Two upright plates, inner faces 40 mm apart, hold a walking mannequin's leg drive. From the hip axis (x back, z up, mm) the pair carries:
- the 15 mm hip axle at (0, 0)
- bearing housings at (0, 160): spigot 39.95, three M5 screws on a 50 circle, one uppermost
- a gearmotor at (0, 264.2): boss 22, three M6 screws on a 51 circle, one uppermost; it slides 3 up and down for belt tension
- cross blocks, M6 screws: (±9, 26), (±24, 109), (±42, 109), (±9, 318)
- a 6 mm dowel at (0, 318)
- an 8 mm sensor at (40, 160)
- an M8 bolt at (14, 68)
- a cable clip, M4, at (45, 196)
- a circuit board, M3, at (±31, 308) and (±31, 368)

At z = 119 to 125 each passes an opening from x = -58 to 62. A sideways foot push puts 2.1 kN on the axle hole. 400 a year.

I put every hole in one pattern, so the same plate serves both sides. It is laser-cut from 5 mm S235 and powder coated, with the housing seat, the reamed holes and the threads masked: a coat of 0.08 mm would leave only 39.84 mm for the 39.95 mm spigot. At the axle hole, 2,100 / (15 x 5) = 28 MPa of bearing pressure is low for this steel.

The outline is 402 mm high. It is 104 mm wide from the waist to above the crankshaft, which leaves 6.7 mm beside the outermost M6 holes and 6 mm to the nearer edge of the opening. Above, it narrows to 80 mm, enough for the board's screws, and it tapers towards the axle at the bottom.

Accuracy matters only at the shafts and the dowel. The 40 mm housing seat is bored and the axle and dowel holes are reamed in one set-up, so axle and dowel line up the two plates. The block screws have 6.6 mm clearance holes and don't locate anything.

The motor's boss and screws stand in upright slots with 6 mm of travel. Housing, clip and board are screwed into threads in the plate, so they need no nuts behind it.

CAD program (CadQuery, mm):

```python
"""Frame plate. The hip axis is its origin. It lies flat: x points back, and y is the brief's z, up."""

import math
import cadquery as cq

CLEAR = {3: 3.4, 4: 4.5, 5: 5.5, 6: 6.6, 8: 9, 10: 11}
BEAM = 45
CLAMP_T = 12
STRUT_X = 24
FRAME_CLIP = (45, 196)
WAIST_Z = 1262
WAIST_T = 6
HIP_X = 10
HIP_Z = 1137
CRANK_RISE = 160
WAIST_UNDER = WAIST_Z - WAIST_T
STRUT_Z = WAIST_UNDER - BEAM - CLAMP_T / 2
FRAME_T = 5
FRAME_R = 10
FRAME_EDGE = [(22, -22), (52, 90), (52, 200), (40, 225), (40, 380)]  # half their outline, from the hip axis
BLOCK_H = 20
BLOCK_X = 33
BLOCK_SCREWS = 18
TOP_BLOCK_Z = 318
AXLE_BLOCK_UP = 26
DOWEL_D = 6
BEARING_D = 15
HUB_D = 40
FLANGE_PCD = 50
BELT_SPAN = 104.22
MOTOR_BOSS = 22
MOTOR_PCD = 51
MOTOR_SLIDE = 6
BOARD_HOLES = (62, 60)
BOARD_Z = 338  # from the hip axis: the board lies above the motor's screws
SENSOR_X = 40
SENSOR_HOLE = 8.5
MOTOR_SCREWS = [(MOTOR_PCD / 2 * math.cos(math.radians(a)), MOTOR_PCD / 2 * math.sin(math.radians(a))) for a in (90, 210, 330)]
BOARD_SCREWS = [(i * BOARD_HOLES[0] / 2, k * BOARD_HOLES[1] / 2) for i in (-1, 1) for k in (-1, 1)]
BLOCKS = [(-BLOCK_X, WAIST_UNDER - BLOCK_H / 2 - HIP_Z), (BLOCK_X, WAIST_UNDER - BLOCK_H / 2 - HIP_Z), (0, TOP_BLOCK_Z)]
FRAME_SCREWS = [(x + i * BLOCK_SCREWS / 2, z) for x, z in [*BLOCKS, (0, AXLE_BLOCK_UP)] for i in (-1, 1)]

plate = (
    cq.Workplane("XY")
    .polyline([*FRAME_EDGE, *[(-x, z) for x, z in FRAME_EDGE[::-1]]])
    .close()
    .extrude(FRAME_T)
    .edges("|Z")
    .fillet(FRAME_R)
)

# the motor slides to tighten the belt
plate = (
    plate.faces(">Z")
    .workplane(origin=(0, CRANK_RISE + BELT_SPAN, 0))
    .slot2D(MOTOR_SLIDE + MOTOR_BOSS + 1, MOTOR_BOSS + 1, 90)
    .cutBlind(-FRAME_T)
    .pushPoints(MOTOR_SCREWS)
    .slot2D(MOTOR_SLIDE + CLEAR[6], CLEAR[6], 90)
    .cutBlind(-FRAME_T)
)

plate = (
    plate.faces(">Z")
    .workplane(origin=(0, 0, 0))
    .pushPoints([(0, 0)])
    .hole(BEARING_D)
    .pushPoints([(0, TOP_BLOCK_Z)])
    .hole(DOWEL_D)
    .pushPoints(FRAME_SCREWS)
    .hole(CLEAR[6])
    .pushPoints([(0, CRANK_RISE)])
    .hole(HUB_D)
    .pushPoints([(SENSOR_X, CRANK_RISE)])
    .hole(SENSOR_HOLE)
    .pushPoints([(STRUT_X - HIP_X, STRUT_Z - HIP_Z)])
    .hole(CLEAR[8])
    .pushPoints([FRAME_CLIP])
    .hole(4)
    .pushPoints([(x, BOARD_Z + z) for x, z in BOARD_SCREWS])
    .hole(3)
)

plate = (
    plate.faces(">Z")
    .workplane(origin=(0, CRANK_RISE, 0))
    .polarArray(FLANGE_PCD / 2, 90, 360, 3)
    .hole(5)
)

result = plate
```
